It closes the front of a phone clamp and carries the pad that the phone's back leans on. Origin: the clamp's roll axis at its rear face; x across the phone, z toward the phone.
- The body below is a tray, 57.8 x 32.4, with its rim at z 9.
- Two sliding tongues run in it, 5.1 to 14.3 either side of the centre line, with their tops at z 8.8. They must stay free.
- Four 2.2 x 6.5 screws at x ±12.5 and ±22.5 enter body posts, 4.8 across, that end at z 7.8.
- An M4 hexagon bolt, 7 across flats with a 2.8 head, seats at z 9 on the axis and must not turn. A body post ends at z 7 beneath it. A hand knob tightens the bolt.
- Pad: 54 x 19.8 x 1, with a 13.5 hole, its face at z 12.2. No metal may touch the phone.
- 200,000 a year.

The bolt's pull must not bend a thin cover. Under the head the cover has a solid block, 12 wide, that reaches down to the body's post at z 7. Tightening the knob then squeezes a column of plastic and leaves the tongues free on either side.

The cover is a plate of ABS, injection moulded, 2.6 thick and parted at its underside. A hexagonal pocket, 0.06 under the head's nominal 7, stops the bolt from turning. Plain flats wouldn't keep every bolt in place while the knob is off: M4 heads are made from 6.78 to 7 across flats, so the smallest would have 0.16 of play and could slide forward onto the phone. Each flat of the pocket therefore has a crush rib 0.15 high; that leaves 6.64 between opposite ribs, which grips even the smallest head by 0.14. The largest presses the ribs flat. Their front ends slope back into the flats, to lead the head in.

Around each screw a short boss reaches down and fits over the body's post, which centres the cover. The screw heads sit at z 9.2, so they lie below the pad. The bolt's head ends at z 11.8, inside the pad's hole and 0.4 short of the phone.

A recess 0.4 deep places the pad. The long edges slope back to meet the body's sides.

The model, in CadQuery:

```python
"""Clamp cover."""

import math
import cadquery as cq

DRAFT = 0.6  # degrees, on deep walls along a pull
CLEAR_D = 2.4
HEAD_ROOM = 4.8
BOSS_D = 5
PAD_R = 0.6
M4_CLEAR, M4_FLATS, M4_GRIP = 4.3, 7, 0.06
CRUSH_RIB_D, CRUSH_RIB_H = 1, 0.15  # round ribs, sunk in the pocket's flats until only their height stands out
CLAMP_X = 28.9
CLAMP_Y = 16.2
CLAMP_RIM = 9
CLAMP_FRONT = 11.6
LANE = (5.1, 14.3)
CLAMP_SCREWS = (-22.5, -12.5, 12.5, 22.5)
BOLT_SEAT = CLAMP_RIM
BACK_PAD = (54, 19.8)
BACK_PAD_Z = CLAMP_FRONT - 0.4
CLAMP_SCREW_Z = BACK_PAD_Z - 2


def level(z):
    return cq.Workplane("XY", origin=(0, 0, z))


side = [(CLAMP_Y, CLAMP_RIM), (CLAMP_Y - 0.05, CLAMP_RIM + 0.9), (CLAMP_Y - 3.4, CLAMP_FRONT)]
cover = (
    cq.Workplane("YZ")
    .workplane(offset=-CLAMP_X)
    .polyline(side + [(-y, z) for y, z in reversed(side)])
    .close()
    .extrude(2 * CLAMP_X)
)
back_pad = (
    level(BACK_PAD_Z)
    .rect(BACK_PAD[0] + 0.3, BACK_PAD[1] + 0.3)
    .extrude(CLAMP_FRONT - BACK_PAD_Z)
    .edges("|Z")
    .fillet(PAD_R)
)
cover = cover.cut(back_pad)

# Bosses and the bolt's hexagon
bolt_boss = cq.Sketch().rect(12, 2 * LANE[0] - 0.4).vertices().fillet(4)
cover = cover.union(level(CLAMP_RIM).placeSketch(bolt_boss).extrude(-2, taper=DRAFT))
cover = cover.cut(
    level(BOLT_SEAT).polygon(6, 2 * (M4_FLATS - M4_GRIP) / math.sqrt(3)).extrude(CLAMP_FRONT - BOLT_SEAT)
)

# a crush rib on each flat grips the smallest head too; its sloped end leads the head in
rib_r = (M4_FLATS - M4_GRIP + CRUSH_RIB_D) / 2 - CRUSH_RIB_H
cover = cover.union(level(BOLT_SEAT).polarArray(rib_r, 30, 360, 6).circle(CRUSH_RIB_D / 2).extrude(1.4))
cover = cover.union(
    level(BOLT_SEAT + 1.4).polarArray(rib_r, 30, 360, 6).circle(CRUSH_RIB_D / 2).extrude(0.7, taper=15)
)
cover = cover.cut(level(0).circle(M4_CLEAR / 2).extrude(CLAMP_FRONT))

screws = [(x, 0) for x in CLAMP_SCREWS]
cover = (
    cover.union(level(CLAMP_RIM).pushPoints(screws).circle(7.4 / 2).extrude(-2, taper=1))
    .cut(level(CLAMP_RIM - 2).pushPoints(screws).circle((BOSS_D + 0.1) / 2).extrude(0.8, taper=10))
    .cut(
        level(CLAMP_SCREW_Z)
        .pushPoints(screws)
        .circle((HEAD_ROOM - 0.2) / 2)
        .extrude(CLAMP_FRONT - CLAMP_SCREW_Z, taper=-1)
    )
    .cut(level(0).pushPoints(screws).circle(CLEAR_D / 2).extrude(CLAMP_FRONT))
)

result = cover
```
